One leg shape has to serve all four places under a small dining table, two on a fixed rail and two on swinging arms, which makes 8,000 a year. Its level top is 717 mm above its lower end, whose middle stands 184 mm further out than the top's inner corner; a rail 28 mm thick meets the inner edge, which leans out by 12.7°, with an end 127.5 mm long that is let in 4 mm and has a 7 mm radius at its lower tip, and with a round-ended tenon 11.9 × 69.9 × 45 mm centred 55 mm down that edge. The leg bears 1,000 N upwards at its foot, a 26 mm wide catch rests across its top 78 mm from the inner corner, and its foot takes a 22 mm pad that is either stuck on or held by a central 4 × 25 mm screw.

The foot stands about 170 mm outside the joint, so 1,000 N bends the leg by 170 N m there and by less and less towards the floor. The outline follows that: 100 mm wide at the top and 45 mm at the foot. The top is also long enough to carry the catch across its whole width.

I rout it from 28 mm oak with the grain along the inner edge, flush with the rail. The mortise is 12 × 70 mm and 46 mm deep, 1 mm more than the tenon, and leaves 8 mm of oak on either side. The recess for the rail's end finishes in a 7 mm radius, which the router leaves anyway.

The outer edges are rounded at 8 mm and the inner ones at 2 mm. Both faces are alike, so there are no left and right legs. Every foot gets the same 2.8 mm pilot, used or not.

CAD program (CadQuery, mm):

```python
"""Leg. x runs down the inner edge, with the grain."""

from math import cos, radians, sin, sqrt, tan
import cadquery as cq

HEIGHT = 750
CORE_T = 25
VENEER_T = 0.5  # on both faces, so that a top stays flat
INSIDE_R = 7  # routed inside corners
FRAME_T = 28
LEG_TOP_W, LEG_FOOT_W = 100, 45
SPLAY = 12.7  # of a leg's inner edge
LEG_ROUND, EASE = 8, 2  # outer and inner edges
RAIL_DEPTH = 62  # below the legs' tops
ARCH_R = 80
HOUSING = 4  # the rail is let into the leg, so that its arch has no feather edge
TENON_T = 12
TENON_W = 70
TENON_AT = 55
MORTISE_DEPTH = 46
PAD_T = 4
GATE_GAP = 3  # over a leg
PILOT_D = 2.8
PILOT_DEPTH = 22
TOP_T = CORE_T + 2 * VENEER_T
UNDER = HEIGHT - TOP_T
LEG_TOP = UNDER - GATE_GAP
SIN, COS = sin(radians(SPLAY)), cos(radians(SPLAY))
LEG_L = (LEG_TOP - PAD_T) / COS
ARCH_TAN = tan(radians(90 - SPLAY) / 2)
JOINT_L = RAIL_DEPTH / COS + ARCH_R * ARCH_TAN
JOINT_FLAT = JOINT_L - sqrt(INSIDE_R**2 - (INSIDE_R - HOUSING) ** 2)

level, foot = cq.Vector(SIN, COS, 0), cq.Vector(LEG_L, 0, 0)
PAD = cq.Plane(
    origin=foot + level * (LEG_FOOT_W / 2), xDir=level, normal=(COS, -SIN, 0)
)

leg = (
    cq.Workplane("XY")
    .polyline(
        [
            (0, 0),
            (LEG_L, 0),
            (LEG_L + SIN * LEG_FOOT_W, COS * LEG_FOOT_W),
            (SIN * LEG_TOP_W, COS * LEG_TOP_W),
        ]
    )
    .close()
    .extrude(FRAME_T / 2, both=True)
)
leg = leg.faces("|Z").edges(">Y").fillet(LEG_ROUND)
leg = leg.faces("|Z").edges("<Y").fillet(EASE)

housing = (
    cq.Workplane("XY")
    .moveTo(JOINT_L, 0)
    .lineTo(0, 0)
    .lineTo(0, HOUSING)
    .lineTo(JOINT_FLAT, HOUSING)
    .tangentArcPoint((JOINT_L, 0), relative=False)
    .close()
    .extrude(FRAME_T / 2, both=True)
)
mortise = (
    cq.Workplane("XZ", origin=(TENON_AT, HOUSING, 0))
    .slot2D(TENON_W, TENON_T)
    .extrude(-MORTISE_DEPTH)
)
pilot = cq.Workplane(PAD).circle(PILOT_D / 2).extrude(-PILOT_DEPTH)

result = leg.cut(housing).cut(mortise).cut(pilot)
```
